This part lifts a motor's power connector off the housing, so that its leads have room to turn. Heights are from the flat on the housing.

- The flat lies in a 33 mm square pocket. It has two M3 threads, 9.6 mm either side of centre; screws are M3 x 8 and need 4.5 mm of thread.
- Between those screws a lane 12 mm wide must stay open for the leads' grommet and an earth lug.
- A 2 mm rubber gasket with a 26 mm bore seals the foot and should be held at 1.6 mm.
- The connector's gasket rests at height 17.3. Its flange is 32.5 square with four M3 x 10 screws on a 24.6 square, of which 5.2 mm is left for thread. Its tail is 22 across.
- Four leads of 1.3 mm loop round inside.
- The part must be earthed through the housing.
- Plugs are pushed on by hand. Dust and splashes. 5,000 a year.

A small hollow block with ledges inside would be slow to mill from solid, so it is die cast in A380 and milled on both ends. The sides lean 1.3° for the die.

The bore is about 26 mm, which takes the connector's tail and a loop of leads. Two ledges at the bottom carry the fixing screws. They leave a lane of 12.6 mm between them. With the screws inside the gasket, their holes need no seal.

Under the ledges, feet reach 1.6 mm below the gasket face and stand on the housing. They do two jobs: they stop the 2 mm gasket at 20 % squeeze, and they earth the riser metal to metal. They are milled to 24.6 mm across, clear of the gasket's bore. Each ledge with its foot is 3.5 mm thick, so an M3 x 8 screw keeps 4.5 mm in the housing.

The body is 15.7 mm between its gasket faces. Four blind M3 holes with 6.5 mm of thread take the connector.

CAD program (build123d, mm):

```python
"""Riser. Its feet stand on the housing inside the gasket: they set its squeeze, and earth the riser.

z = 0 is the lower gasket face, 1.6 above the flat on the housing."""

from functools import cache
from math import radians, tan
from build123d import *

STOCK = 0.5
RISER_W = 32
RISER_H = 15.7
RISER_CORNER = 3
RISER_BORE = 26
POWER_HOLES = 24.6
POWER_GASKET_FITTED = 1.6
LEDGE_T, LEDGE_GAP, FOOT_D, RISER_SCREW_Y, POWER_THREAD_L = 3.5, 12.6, 24.6, 9.6, 6.5  # two ledges inside the riser take its screws
M3_CLEAR = 3.4


def lean(length, angle):
    """How far a face that leans by angle moves over length."""
    return length * tan(radians(angle))


def outline(corners):
    """A face through corners (x, y) or (x, y, radius), counter-clockwise."""
    with BuildSketch(mode=Mode.PRIVATE) as plan:
        with BuildLine():
            Polyline(*[c[:2] for c in corners], close=True)
        make_face()
        for x, y, radius in (c for c in corners if len(c) == 3):
            fillet(plan.vertices().sort_by_distance((x, y, 0))[0], radius)
    face = plan.face()
    return face if face.normal_at().Z > 0 else -face


def turned(corners, arc=360):
    """A body of revolution about z, from its corners (r, z) or (r, z, radius)."""
    with BuildPart(mode=Mode.PRIVATE) as body:
        revolve(Plane.XZ * outline(corners), Axis.Z, arc)
    return body.part


def tube(inner_d, outer_d, z0, z1):
    return turned([(inner_d / 2, z0), (outer_d / 2, z0), (outer_d / 2, z1), (inner_d / 2, z1)])


def drafted(corners, z0, z1, angle):
    """A prism on corners at z0, whose sides lean in by angle toward z1."""
    with BuildPart(mode=Mode.PRIVATE) as body:
        extrude(Plane.XY.offset(z0) * outline(corners), amount=z1 - z0)
        draft(body.faces().filter_by(lambda f: abs(f.normal_at().Z) < 0.5), Plane((0, 0, z0), z_dir=(0, 0, z1 - z0)), angle)
    return body.part


def oblong(x0, x1, y0, y1):
    return [(x0, y0), (x1, y0), (x1, y1), (x0, y1)]


def square(side):
    return oblong(-side / 2, side / 2, -side / 2, side / 2)


def tapped(thread, pitch, length):
    """A blind tapped hole from z = 0 downward: the thread, the core hole beyond it and the drill's point."""
    core, depth = (thread - pitch) / 2, length + 2 * pitch
    return turned([(0, 0), (0, -depth - lean(core, 20)), (core, -depth), (core, -length), (thread / 2, -length), (thread / 2, 0)])


RISER_SCREWS = [(0, side * RISER_SCREW_Y) for side in (-1, 1)]


@cache
def riser_casting():
    z0, z1, ledge = -STOCK, RISER_H + STOCK, LEDGE_T - POWER_GASKET_FITTED
    with BuildPart() as riser:
        add(drafted([(*c, RISER_CORNER) for c in square(RISER_W + 0.4)], z0, z1, 1.3))
        # Bore, ledges and the feet under them
        add(turned([(0, ledge), (RISER_BORE / 2 - 0.15, ledge, 0.4), (RISER_BORE / 2 + 0.25, z1), (0, z1)]), mode=Mode.SUBTRACT)
        with BuildSketch(Plane.XY.offset(z0)):
            Circle(RISER_BORE / 2 - 0.6)
            Rectangle(RISER_W, LEDGE_GAP, mode=Mode.INTERSECT)
        extrude(amount=ledge - z0, mode=Mode.SUBTRACT)
        with BuildSketch(Plane.XY.offset(z0)):
            Circle(FOOT_D / 2 + STOCK)
            Rectangle(RISER_W, LEDGE_GAP, mode=Mode.SUBTRACT)
        extrude(amount=-POWER_GASKET_FITTED)
    return riser.part


with BuildPart() as riser:
    add(riser_casting())
    split(bisect_by=Plane.XY.offset(-POWER_GASKET_FITTED), keep=Keep.TOP)
    split(bisect_by=Plane.XY.offset(RISER_H), keep=Keep.BOTTOM)
    add(tube(FOOT_D, 2 * RISER_W, -LEDGE_T, 0), mode=Mode.SUBTRACT)
    with Locations(*RISER_SCREWS):
        Cylinder(M3_CLEAR / 2, 2 * LEDGE_T, mode=Mode.SUBTRACT)
    with Locations((0, 0, RISER_H)), GridLocations(POWER_HOLES, POWER_HOLES, 2, 2):
        add(tapped(3, 0.5, POWER_THREAD_L), mode=Mode.SUBTRACT)

result = riser.part
```
